A tailstock's quill is pushed out by a handwheel. This piece links the two. Measure from the inner face of the tailstock's rear cap, positive toward the quill.

- The cap is 16 mm thick, with a plain 12 mm bore. Its inner face takes the thrust, up to 890 N.
- The quill's rear face moves from 7 to 61 mm and does not turn. It has an M12 thread, 30 mm long, with a 16 mm bore beyond.
- The tailstock's bore is 32 mm.
- The handwheel sits against the cap's outside: bore 12 mm, M6 set screw 12 mm from the hub's inner face.
- At least one thread diameter must stay engaged at full reach.
- Turned by hand, in wood dust; 320 a year.

Thrust runs from the quill through the thread into a collar, which bears on the cap. I turn screw, collar and journal from one C45 bar.

The collar is 20 mm in diameter and 6 mm thick. Its ring of 201 mm² carries 890 N at 4.4 MPa, and the retracted quill stops 1 mm short of it.

The M12 thread ends 76 mm from the cap, and its last 1.25 mm is chamfered. With the quill at 61 mm, 13.75 mm of full thread is still engaged, more than the 12 asked. A relief behind the thread lets the tool run out before the collar.

The journal is 11.96 mm, so it turns freely in the 12 mm bore. It is 38 mm long, which passes the cap and leaves 22 mm in the handwheel. A flat, 1 mm deep over the last 14 mm, takes the set screw, so the wheel cannot slip and the burr stays below the bore.

CAD program (CadQuery, mm):

```python
"""Feed screw. z from the collar's face that bears on the cap."""

import cadquery as cq

LEAD_IN = 0.5  # chamfer on bores and shaft ends
QUILL_PLAY = 0.04
FEED_M, FEED_L, FEED_COLLAR, FEED_JOURNAL, FEED_FLAT = 12, 70, (20, 6), (12, 38), (1, 14)

(collar, thick), (journal, long), (flat, flat_l), r, c = FEED_COLLAR, FEED_JOURNAL, FEED_FLAT, FEED_M / 2, LEAD_IN
j, tip, relief = (journal - QUILL_PLAY) / 2, thick + FEED_L, r - 1.25

screw = (
    cq.Workplane("XZ")
    .polyline([(0, -long), (j - c, -long), (j, c - long), (j, 0), (collar / 2, 0), (collar / 2, thick), (relief, thick), (relief, thick + 4),
               (r, thick + 4), (r, tip - 1.25), (relief, tip), (0, tip)])
    .close()
    .revolve(360, (0, 0, 0), (0, 1, 0))
)
screw = screw.cut(
    cq.Workplane("XY", origin=(journal / 2 - flat, 0, -long))
    .box(journal, 2 * journal, flat_l, centered=(False, True, False))
)

result = screw
```
